Between a robot arm's elbow and its wrist runs a straight hollow link, 500 of them a year, with the wrist's wires inside. At each end it meets a collar with a lap 69.85 mm across and 30 mm long; the collars' shoulders face each other 254.5 mm apart, and each lap has two opposite 4 mm cross holes 5 mm from its shoulder, which must line up from end to end because they set elbow and wrist axes parallel. If the arm is blocked while the elbow gives its peak torque, the elbow end bends under 170 N m.

Standard extruded 6061 pipe, 75 mm outside with a 3 mm wall, needs no tooling of its own. It's cut to 254.5 mm, and only the ends are machined.

Each end is bored to 70 mm for 30.5 mm, which leaves 2.5 mm of wall and 0.075 mm all round the collar for glue. A 0.5 mm lead-in keeps the glue from being scraped off. Two 4 mm pins an end clock the collar while the glue sets and back it up later. All four holes are drilled in one jig, which makes the axes parallel.

The weakest section is the bored end at the pin holes: 170 N m / 9,300 mm³ = 18 MPa, or some 55 MPa at the holes' edges, far under the alloy's yield of about 240 MPa. The diameter serves stiffness rather than strength.

The part in CadQuery (millimetres):

```python
"""Forearm tube."""

import cadquery as cq

FOREARM = 383
LEAD = 0.5  # lead-in chamfer
SMALL_PORT_END = 48.5
FORE_TUBE = 75
TUBE_WALL = 3
FORE_COLLAR = ((FORE_TUBE, 2),)
COLLAR_LAP, LAP_WALL = 30, 2.5  # each end of a tube is bored to this wall
TUBE_PIN, TUBE_PIN_Z = (4, 8), 5  # cross pins clock each collar in its tube and back the glue
ELBOW_END = 76


def collar_length(steps):
    return sum(length for _, length in steps)


FORE_TUBE_L = FOREARM - ELBOW_END - SMALL_PORT_END - 2 * collar_length(FORE_COLLAR)


def tube_profile(d, length):
    r, seat, bore, deep = d / 2, d / 2 - LAP_WALL, d / 2 - TUBE_WALL, COLLAR_LAP + 0.5
    end = [(r, 0), (seat + LEAD, 0), (seat, LEAD), (seat, deep), (bore, deep + 0.5)]
    return end + [(x, length - z) for x, z in end[::-1]]


def tube_holes(length):
    """Both ends are drilled in one jig, which makes the two joints' axes parallel."""
    return [(0, z) for z in (TUBE_PIN_Z, length - TUBE_PIN_Z)]


d = FORE_TUBE
length = FORE_TUBE_L

pins = cq.Workplane("XZ").pushPoints(tube_holes(length)).circle(TUBE_PIN[0] / 2).extrude(d, both=True)

result = (
    cq.Workplane("XZ")
    .polyline(tube_profile(d, length))
    .close()
    .revolve(360, (0, 0, 0), (0, 1, 0))
    .cut(pins)
)
```
